This disc carries the turning half of a desktop arm on its swivel bearing. Heights run from the bench, x to the rear from the swivel axis. The bearing's 47 mm outer ring ends at 20; its housing, bored 47 and 59 outside, rises to 29.6, with screw pilots at x ±21, y ±16.2. Two upright plates have their inner faces at y ±31.5, tabs 45.5 wide about x = 0, shoulders resting at 39, and M4 screws at x ±16.5, height 35.5. A standard servo hangs shaft down on the axis: case 40.4 x 20 centred at x 10.1, ears resting at 39 with M4 holes 49.5 x 10 apart and 1.8 mm ribs beneath. It must be free to centre itself before it is tightened. Tipping reaches 8.4 N m; 100 a year, used indoors.

Everything above the bearing meets here, so I make one PLA print, top face on the bed and spigot upward. The disc is 86 mm across and 9 mm thick, from 30 to 39.

The 46.8 mm spigot drops into the housing and bears on the outer ring at 20. The disc stays 0.4 mm clear of the housing, so four screws clamp the ring. Against 8.4 N m across 42 mm they pull about 100 N each.

Two 46 mm notches locate the side plates' tabs. Their M4 nuts drop in from above behind 3.2 mm walls, and a narrow slot below lets a nut be pushed out.

The servo's window is 40.9 x 20.5 mm, with a 2.2 mm deep groove for the ear ribs. It cuts through the spigot at the rear. The ear nuts slide in from the window and have 0.4 mm of float, so the servo can find its centre. Stepped bridges close the ceilings of those slots without support.

The model, in build123d:

```python
"""Turntable."""

from build123d import *

T = 4.4  # every flat link
FLANGE_T, END_PLAY = 0.6, 0.1  # a bush's flange, and the play on each side of an eye
GAP = FLANGE_T + END_PLAY
FORE_IN = 6
FORE_OUT = FORE_IN + T
UPPER_IN = FORE_OUT + GAP
UPPER_OUT = UPPER_IN + T
FRONT_ROD_IN = UPPER_OUT + GAP
TRIANGLE_IN = FRONT_ROD_IN + T + GAP
TRIANGLE_OUT = TRIANGLE_IN + T
REAR_ROD_IN = TRIANGLE_OUT + GAP
PLATE_IN = REAR_ROD_IN + T + GAP
M3_HOLE, M4_HOLE, LEAD_IN = 3.4, 4.3, 0.4
LAYER = 0.2
NUT = {3: (5.5, 2.4), 4: (7, 3.2)}  # ISO 4032: across flats, height
NUT_PLAY = 0.2
SERVO_L = 40.4
SERVO_W = 20
SERVO_EARS = 54.5
SERVO_NOSE = 10.1
SERVO_MID = SERVO_NOSE - SERVO_L / 2
EAR_HOLES = [(SERVO_MID + u * 49.5 / 2, v * 10 / 2) for u in (1, -1) for v in (-1, 1)]
WINDOW = (SERVO_L + 0.5, SERVO_W + 0.5)
EAR_RIB_W = 1.5
EAR_RIB_H = 1.8
RIB_GROOVE = (SERVO_EARS, EAR_RIB_W + 1.1, EAR_RIB_H + 0.4)  # room in each servo seat for the ribs on the ears
BEARING_OD = 47
BEARING_B = 7
BEARING_Z = 13
OUTER_LAND_D = 43.4
SPIGOT_PLAY = 0.2
DRUM_SCREWS = [(u * 21, v * 16.2) for u in (1, -1) for v in (1, -1)]
TABLE_D, TABLE_Z, TABLE_T, NOTCH_W = 86, 30, 9, 46
TABLE_TOP = TABLE_Z + TABLE_T
EAR_NUT_Z, EAR_NUT_FLOAT = 35, 0.4
FOOT_X = 16.5
FOOT_Z = 35.5
FOOT_WALL = 3.2
FOOT_SCREWS = [(u * FOOT_X, FOOT_Z) for u in (1, -1)]
ON_FLOOR = (Align.CENTER, Align.CENTER, Align.MIN)
HANGING = (Align.CENTER, Align.CENTER, Align.MAX)


def hexagon(flats):
    with BuildSketch() as outline:
        RegularPolygon(flats / 2, 6, major_radius=False)
    return outline.sketch


def bridge_steps(span, hole=M3_HOLE):
    """Two layers above z = 0 that close a pocket's ceiling round a hole with straight bridges, so that it prints without support."""
    with BuildPart() as steps:
        Box(span, hole, LAYER, align=ON_FLOOR)
        Box(hole, hole, 2 * LAYER, align=ON_FLOOR)
    return steps.part


flats, nut_t = NUT[4][0] + NUT_PLAY, NUT[4][1] + NUT_PLAY
with BuildPart() as table:
    with BuildSketch(Plane.XY.offset(TABLE_Z)):
        Circle(TABLE_D / 2)
        with Locations(*[(0, v * (PLATE_IN + TABLE_D / 4)) for v in (1, -1)]):
            Rectangle(NOTCH_W, TABLE_D / 2, mode=Mode.SUBTRACT)
    extrude(amount=TABLE_T)
    with BuildSketch(Plane.XZ):  # spigot: centres the bearing's housing and bears on the outer ring
        r, low = (BEARING_OD - SPIGOT_PLAY) / 2, BEARING_Z + BEARING_B
        Polygon((OUTER_LAND_D / 2 - 0.3, low), (r - LEAD_IN, low), (r, low + LEAD_IN), (r, TABLE_Z), (OUTER_LAND_D / 2 - 0.3, TABLE_Z), align=None)
    revolve(axis=Axis.Z)
    with Locations((-SERVO_MID, 0, 0)):
        Box(*WINDOW, TABLE_TOP, align=ON_FLOOR, mode=Mode.SUBTRACT)
    with Locations(*[(-u, v) for u, v in EAR_HOLES]):
        Hole(M4_HOLE / 2)
    with Locations((-SERVO_MID, 0, TABLE_TOP)):
        Box(*RIB_GROOVE, align=HANGING, mode=Mode.SUBTRACT)
    with BuildSketch(Plane.XY.offset(EAR_NUT_Z)):  # slots for the nuts of the servo's ears, open to the window; the nuts float, so that the servo can centre itself
        with Locations(*[(-u, v) for u, v in EAR_HOLES]):
            add(hexagon(NUT[4][0] + EAR_NUT_FLOAT))
        with Locations((-SERVO_MID, 0)), GridLocations(1, 2 * EAR_HOLES[1][1], 1, 2):
            Rectangle(EAR_HOLES[0][0] - EAR_HOLES[2][0], NUT[4][0] + EAR_NUT_FLOAT)
    extrude(amount=-nut_t, mode=Mode.SUBTRACT)
    with Locations(*[Location((-u, v, EAR_NUT_Z - nut_t), (180, 0, 90)) for u, v in EAR_HOLES]):
        add(bridge_steps(NUT[4][0] + EAR_NUT_FLOAT, M4_HOLE), mode=Mode.SUBTRACT)
    with Locations(*DRUM_SCREWS):
        Hole(M3_HOLE / 2)
    for v in (1, -1):
        with BuildSketch(Plane.XZ.offset(v * (PLATE_IN - FOOT_WALL))):  # drop-in traps for the side plates' nuts
            with Locations(*FOOT_SCREWS):
                add(hexagon(flats), rotation=30)
                Rectangle(flats, TABLE_T, align=(Align.CENTER, Align.MIN))
                Rectangle(M4_HOLE, TABLE_T, align=(Align.CENTER, Align.MAX))  # open below, to push a nut out
        extrude(amount=-v * nut_t, mode=Mode.SUBTRACT)
        with BuildSketch(Plane.XZ.offset(v * PLATE_IN)):
            with Locations(*FOOT_SCREWS):
                Circle(M4_HOLE / 2)
        extrude(amount=-v * 9.5, mode=Mode.SUBTRACT)

result = table.part
```
